Design the left aileron for a light foam wing.

Take as datum the middle of the hinge line, which lies on the wing's top surface. The opening in the wing is 249 mm long, centred there, and its front wall is upright, 0.6 mm ahead of the hinge line. The opening's front corners have a radius of 3.5 mm. Here the wing is 12.1 mm thick. Its underside is flat and its top slopes down aft by 0.21 mm per mm, to a trailing edge 3 mm thick and 43.2 mm behind the hinge. Toward the root the trailing edge moves aft by 0.09 mm per mm.

The aileron flexes on a film hinge along its top edge, 20 degrees up and 15 down. A control horn sits under it at mid-length, 13 mm aft, with a 4 x 6 mm peg that goes right through to a plate on top. A stalled servo puts 0.19 N m on it. Yearly need: 40.

The aileron continues the wing's own wedge, so only its ends, nose and horn seat are open. It is 246 mm long, which leaves 1.5 mm free at each end. Its square nose corners clear the opening's rounded ones by 0.45 mm.

The nose starts 0.6 mm behind the hinge line, so the film spans 1.2 mm. From there the front face slopes back at 30 degrees toward the underside. Moving down by 15 degrees closes that vee only halfway; with an upright face, the lower edge would jam against the wing.

The horn's peg gets a through hole of 4.1 x 6.1 mm. Being oblong, it keeps the horn from turning, and the plate on top spreads the servo's pull over the foam.

I rout it from EPP sheet. At 60 g/l it weighs about 4 g, so it adds little behind the hinge, and 40 a year wouldn't pay for a foam mould.

The part in FreeCAD (millimetres):

```python
"""Left aileron, drawn where it sits in the aircraft: x toward the left wing tip, y aft, z up.
The middle of the hinge line is at (203, 98, 8.08)."""

import math
import FreeCAD as App
import Part
from FreeCAD import Vector

BOND = 0.1  # glue line
FOAM_END = 350
FLAT_Z = -4
WING_SLOPE = 0.21
TE_Y, TE_SWEEP = 128, 0.09  # the trailing edge at the foam's end, and how it runs aft toward the root
EDGE = 3  # foam trailing edges
HINGE_GAP = 1.2
BEVEL = 30
AILERON_X, AILERON_Y, AILERON_SPAN = 203, 98, 246
HORN_PEG_Y = 13
HORN_PEG, HORN_PEG_R = (4, 6), 1.8  # the oblong peg clocks the horn


def tan(degrees):
    return math.tan(math.radians(degrees))


def about(middle, size):
    return middle - size / 2, middle + size / 2


def trailing_edge(x):
    return TE_Y + TE_SWEEP * (FOAM_END - x)


def wing_back(x, y):
    """The height of the wing's top, where it slopes down to the trailing edge."""
    return FLAT_Z + EDGE + WING_SLOPE * (trailing_edge(x) - y)


def peg_hole(place):
    """Feature: the hole for a horn's peg."""
    width, length = [size + BOND for size in HORN_PEG]
    hole = Part.makeBox(width, length, 30, place - Vector(width / 2, length / 2, 15))
    corners = [e for e in hole.Edges if e.BoundBox.ZLength > 29]
    return hole.makeFillet(HORN_PEG_R, corners)


def make_left_aileron():
    nose = AILERON_Y + HINGE_GAP / 2
    sections = []
    for x in about(AILERON_X, AILERON_SPAN):
        top, te = wing_back(x, nose), trailing_edge(x)
        sections.append(Part.makePolygon([
            Vector(x, nose, top),
            Vector(x, nose + (top - FLAT_Z) * tan(BEVEL), FLAT_Z),
            Vector(x, te, FLAT_Z),
            Vector(x, te, FLAT_Z + EDGE),
            Vector(x, nose, top),
        ]))
    aileron = Part.makeLoft(sections, True, True)
    return aileron.cut(peg_hole(Vector(AILERON_X, AILERON_Y + HORN_PEG_Y, FLAT_Z)))


result = make_left_aileron()
Part.show(result)
```
